This housing holds a robot joint's motor in line with its reducer. z is the depth behind the reducer's seating face.

- Reducer: flange 147, body 115 x 32.5 deep; twelve M5 screws and one 5 mm dowel on a 132 circle. They pass on into the arm's casting, and the dowel clocks reducer to casting.
- Casting: bore 121, then a room at least 144 across.
- Stator: 85 across, z = 42 to 65, bonded in; windings stand out 5.5 at each end. The rotor's air gap is 0.6.
- Rear bearing: 42 across, z = 73.5 to 80.5, pressed in.
- Brake: 72 across, on three M4 screws on a 63 circle, at z = 83.5.

The stator reacts up to 3.75 N m and must shed its heat. Three motor wires, 1.4 mm thick, leave it, and an M3 earth lug is needed. Two a robot, 80 a year.

The 0.6 mm air gap rules: reducer, stator and bearing must share one axis. Their three seats, 115, 85 and 42 mm, step down in one direction, so a lathe bores them all in one chucking. Aluminium 6061 carries the motor's heat to the casting.

Outside, a 5 mm flange is clamped between reducer and casting. Behind it the body is 120.84 mm, which slides into the bore with 0.16 mm of play, and then 91.8 mm round the stator, where the wall is 3.4 mm. The rear wall is 10 mm thick. It holds the bearing against a lip and gives the brake's M4 screws their thread.

The dowel's hole is 5.5 mm, like the screws', because a tight hole here would fight the two pilots. A 5 mm hole behind the stator lets the wires out. A small milled flat with an M3 thread takes the earth lug.

The part in CadQuery (millimetres):

```python
"""Large motor housing."""

import math
import cadquery as cq

PITCH = {2.5: 0.45, 3: 0.5, 4: 0.7, 5: 0.8, 6: 1, 8: 1.25, 10: 1.5, 12: 1.75, 16: 2, 20: 2.5}  # ISO metric coarse threads
CLEAR = {2.5: 2.7, 3: 3.4, 4: 4.5, 5: 5.5, 6: 6.6, 8: 9, 10: 11, 12: 13.5, 16: 17.5, 20: 22}  # ISO 273 clearance holes
BOND = 0.04  # play of a bonded seat
SLIP = 0.03  # play of a pilot
SLIDE = 0.16  # play of a drive in its casting
PRESS = 0.02  # interference of a pressed seat; the bearing's has half of it


def ring(d, count, start=0, centre=(0, 0)):
    """Points on a bolt circle."""
    turns = [math.radians(start + 360 * k / count) for k in range(count)]
    return [(centre[0] + d / 2 * math.cos(a), centre[1] + d / 2 * math.sin(a)) for a in turns]


DRIVE_LUG = (3, 0.8, 2.6)
CAN_FLANGE = 5


class Reducer:
    """A hollow strain wave unit. z runs toward the output, from the flange's seat."""

    flange = 147
    circle = 132
    count = 12
    screw = 5
    body = 115
    depth = 32.5
    in_z = -39.5

    holes = ring(circle, count, 180 / count)
    pin = ring(circle, 1, 180)


class Drive:
    """A joint's drive: reducer, frameless motor, rear bearing (bore, outside, width), brake and encoder in one housing."""

    gear = Reducer
    stator = 85
    stack = 23
    winding = 5.5
    bell = 121
    can = 93
    bearing = (30, 42, 7)
    brake_circle = 63
    brake_screw = 4

    stack_z = gear.in_z - 2.5
    wall_z = stack_z - stack - winding - 3
    back_z = wall_z - bearing[2] - 3
    lead_z = wall_z + 3.5
    earth_r = can / 2 - 2.8
    earth_face = cq.Plane(origin=(0, -earth_r, back_z + 3.5), xDir=(0, 0, -1), normal=(0, -1, 0))
    brake_holes = ring(brake_circle, 3)


drive = Drive

gear, race, wide = drive.gear, drive.bearing[1] - PRESS / 2, drive.bearing[2]
bell, seat, stator = (drive.bell - SLIDE) / 2, (gear.body + SLIP) / 2, (drive.stator + BOND) / 2
floor, rim, lip = -gear.depth - 1, drive.stack_z - drive.stack, drive.wall_z - wide

housing = (
    cq.Workplane("XZ")
    .polyline([
        (seat + 0.5, 0),
        (gear.flange / 2, 0),
        (gear.flange / 2, -CAN_FLANGE),
        (bell, -CAN_FLANGE),
        (bell, floor - 3),
        (bell - 0.5, floor - 3.5),
        (drive.can / 2 - 0.6, floor - 3.5),
        (drive.can / 2 - 0.6, drive.back_z + 0.5),
        (drive.can / 2 - 1.1, drive.back_z),
        (race / 2 - 1.5, drive.back_z),
        (race / 2 - 1.5, lip),
        (race / 2, lip),
        (race / 2, drive.wall_z - 0.5),
        (race / 2 + 0.5, drive.wall_z),
        (stator - 1.2, drive.wall_z),
        (stator - 1.2, rim),
        (stator, rim),
        (stator, floor - 0.5),
        (stator + 0.5, floor),
        (seat, floor),
        (seat, -0.5),
    ])
    .close()
    .revolve(360, (0, 0, 0), (0, 1, 0))
)

# the dowel between casting and reducer passes with play, like the screws
flange_holes = cq.Workplane("XY").pushPoints(gear.holes + gear.pin).circle(CLEAR[gear.screw] / 2).extrude(-CAN_FLANGE)
housing = housing.cut(flange_holes)

brake_holes = (
    cq.Workplane("XY", origin=(0, 0, drive.back_z))
    .pushPoints(drive.brake_holes)
    .circle(drive.brake_screw / 2)
    .extrude(drive.wall_z - drive.back_z)
)
housing = housing.cut(brake_holes)

# the motor's leads
leads = cq.Workplane("YZ", origin=(-drive.can / 2, 0, drive.lead_z)).circle(5 / 2).extrude(drive.can / 2 - (stator - 3))
housing = housing.cut(leads)

# a bare flat for the earth lug
flat = (
    cq.Workplane("XY", origin=(0, -bell, drive.back_z))
    .box(2 * bell, bell - drive.earth_r, drive.wall_z - 1 - drive.back_z, centered=(True, False, False))
)
housing = housing.cut(flat)

# blind tapped hole, with the tap drill's run-out
lug, pitch = DRIVE_LUG[0], PITCH[DRIVE_LUG[0]]
housing = housing.cut(cq.Workplane(drive.earth_face).circle(lug / 2).extrude(-6))
housing = housing.cut(cq.Workplane(drive.earth_face).circle((lug - pitch) / 2).extrude(-6 - 2 * pitch))

result = housing
```
